- Purpose: press the screens of two network cables, folded back over the jackets, onto a steel shelf, as their earth connection.
- Datum: shelf surface and the axis of one M3 screw (head 5.6) in a tapped hole; mm.
- Shelf: part of a painted tray of galvanised steel. Paint must be kept off it under the clamp and the cables, so that they bear on bare zinc.
- Cables: 6 to 7.5 across, running front to rear, nominally 7.9 left and right of the screw. The two may differ in size.
- Next clamp: 31.75 to the side.
- Cover: its back stands 7 in front of the screw; an opening 10 high slides over the clamp.
- Tie points for the cables start 9 behind the screw.
- Dry indoor air, -40 to 70 °C. Cables may be changed a few times.
- 160,000 a year.

Two cables of different size can't share one stiff bar, because the thicker one would lift it off the thinner. So each side gets its own spring wing, and one screw through the flat base holds both.

The clamp is blanked from 0.3 mm spring steel, 12 wide, formed on a multi-slide, nickel plated for contact and baked.

- **Uprights.** Their middle lines stand 4.6 from the screw. A 6 cable against one lies 7.75 out, a 7.5 cable 8.5, close to the nominal line. The base stays flat under the screw head.
- **Wings.** They slope outward and down at 45°, so they push a cable into the corner between upright and shelf. A 5.7 cable would just touch. A 6 cable lifts the wing by 0.4, a 7.5 one by 2.2. I estimate 6 to 40 N; lasting set at the thick end must be tested.
- **Height.** The rounded fold tops out at 8.3, under the cover's 10 opening.

The part in CadQuery (millimetres):

```python
"""Screen clamp."""

from math import sqrt
import cadquery as cq

M3_CLEAR = 3.4
CLAMP_W, CLAMP_T, CLAMP_R, UPRIGHT_X, FREE_D, WING_L = 12, 0.3, 1.2, 4.6, 5.7, 10.5  # the wings slope at 45 degrees; FREE_D: the cable that just touches them
PEAK_Z = FREE_D * (1 + sqrt(0.5)) + CLAMP_T * (0.5 + sqrt(0.5))


def mirrored(half):
    """A whole outline from its right half."""
    return [*half, *[(-x, *rest) for x, *rest in reversed(half)]]


t, reach = CLAMP_T, WING_L * sqrt(0.5)
miter = t * (0.5 + sqrt(0.5))  # height of the sharp peak above the middle line
end = t / 2 * sqrt(0.5)

under = mirrored([
    (UPRIGHT_X + reach - end, PEAK_Z - reach - end),
    (UPRIGHT_X + t / 2, PEAK_Z - miter),
    (UPRIGHT_X + t / 2, 0),
])
over = mirrored([
    (UPRIGHT_X + reach + end, PEAK_Z - reach + end),
    (UPRIGHT_X - t / 2, PEAK_Z + miter),
    (UPRIGHT_X - t / 2, t),
])

clamp = (
    cq.Workplane("XZ")
    .polyline(under + over[::-1])
    .close()
    .extrude(CLAMP_W / 2, both=True)
)
# bends: the inner corners first, then the outer ones
clamp = clamp.edges("|Y").edges("<<Z[-2] or >>Z[-2]").fillet(CLAMP_R)
clamp = clamp.edges("|Y").edges("<Z or >Z").fillet(CLAMP_R + t)
clamp = clamp.cut(
    cq.Workplane("XY").workplane(offset=-t).circle(M3_CLEAR / 2).extrude(3 * t)
)

result = clamp
```
